This rod carries the thrust of a hydraulic press actuator from its piston to the tool. Distances run from the rod's front tip.

- Tool: M48 x 2 thread at the tip.
- Yoke: 48 mm bore, faces at 100 and 130 mm, held by an M48 x 2 nut 24 mm thick in front.
- Gland: 63.6 mm bore with seals for a 63.5 mm rod. With the ram home it comes within 28 mm of the yoke.
- Piston: front face at 592 mm, bearing ring 46 to 62 mm; behind it a 44 mm pilot bore 11 mm deep, then M42 x 2 to 48 mm depth. An M6 set screw presses on the pilot.
- Thrust 168 kN, tip up to 513 mm beyond the front plate's face. The yoke can add 1.09 kN m of bending, though not while pressing.
- Oil inside, workshop air outside; 60 a year.

Seals and bearing need a hard, smooth surface, so I turn the rod from C45 bright bar, grind it to 63.5 mm and hard chrome it. The thrust goes through a shoulder, not through the piston's thread: the ring from 46 to 62 mm gives 1,357 mm² and 124 MPa. A 44 mm pilot centres the piston, and M42 x 2 only holds it on.

At the front the rod steps down to 48 mm, so the nut clamps the yoke against a shoulder. The thread's relief groove, 45 mm across, is the weakest section under thrust, at 106 MPa. The yoke's bending gives 44 MPa in the full section. A rod 48 mm thick throughout would buckle at about 0.50 MN, three times the peak.

Two flats 55 mm apart take a spanner. They are 22 mm long and start at the yoke, which keeps them 6 mm clear of the gland when the ram is home. The rod goes front end first through its seals, and flats cut into the full 63.5 mm would end in a sharp step, 4.25 mm high, which would cut the seals' lips. So I turn the rod down to 61 mm from the yoke to the flats' end at 152 mm, which is narrower than the seals' free lips, and a long taper behind the flats, from 152 to 156 mm, leads the full diameter in. The taper stays 2 mm clear of the gland, and the yoke's bending gives about 51 MPa at the flats.

The model, in FreeCAD:

```python
"""Force rod."""

import FreeCAD as App
import Part
from FreeCAD import Vector

PLAY = 0.05  # comes off a spigot in a bored seat
PISTON_THREAD = 42
PISTON_IN = 46
PISTON_PILOT = 44
PISTON_PILOT_L = 11
ROD_D, ROD_L, ROD_END_D, ROD_END_L = 63.5, 462, 48, 130  # rod end M48 x 2, ISO 6020
FLATS, FLATS_L = 55, 22
NECK_D = 61  # where the flats lie: their edges pass inside the seals' lips
YOKE_T = 30


def section(points):
    """Half a lengthwise section from (diameter, z)."""
    points = [Vector(d / 2, 0, z) for d, z in points]
    return Part.Face(Part.makePolygon(points + points[:1]))


ROD_SHOULDER = ROD_END_L + ROD_L
ROD_THREAD_L = ROD_END_L - YOKE_T + 1
ROD_PILOT_END = ROD_SHOULDER + PISTON_PILOT_L - 1
ROD_TOP = ROD_SHOULDER + PISTON_IN

FORCE_ROD = [
    (0, 4.3), (5, 0),  # the centre hole
    # rod end: thread, undercut and spigot
    (ROD_END_D - 3, 0), (ROD_END_D, 1.5), (ROD_END_D, ROD_THREAD_L),
    (ROD_END_D - 3, ROD_THREAD_L), (ROD_END_D - 3, ROD_THREAD_L + 5),
    (ROD_END_D - PLAY, ROD_THREAD_L + 5), (ROD_END_D - PLAY, ROD_END_L),
    # neck and rod
    (NECK_D - 1, ROD_END_L), (NECK_D, ROD_END_L + 0.5), (NECK_D, ROD_END_L + FLATS_L),
    (ROD_D, ROD_END_L + FLATS_L + 4), (ROD_D, ROD_SHOULDER - 0.5), (ROD_D - 1, ROD_SHOULDER),
    # piston end: pilot, undercut and thread
    (PISTON_PILOT - PLAY, ROD_SHOULDER),
    (PISTON_PILOT - PLAY, ROD_PILOT_END - (PISTON_PILOT - PLAY - PISTON_THREAD) / 2),
    (PISTON_THREAD, ROD_PILOT_END),
    (PISTON_THREAD - 3, ROD_PILOT_END), (PISTON_THREAD - 3, ROD_PILOT_END + 5),
    (PISTON_THREAD, ROD_PILOT_END + 5), (PISTON_THREAD, ROD_TOP - 1.5), (PISTON_THREAD - 3, ROD_TOP),
    (0, ROD_TOP),
]

rod = section(FORCE_ROD).revolve(Vector(0, 0, 0), Vector(0, 0, 1), 360)

# spanner flats
for x in (-FLATS / 2 - 10, FLATS / 2):
    rod = rod.cut(Part.makeBox(10, ROD_D, FLATS_L, Vector(x, -ROD_D / 2, ROD_END_L)))

result = rod
Part.show(result)
```
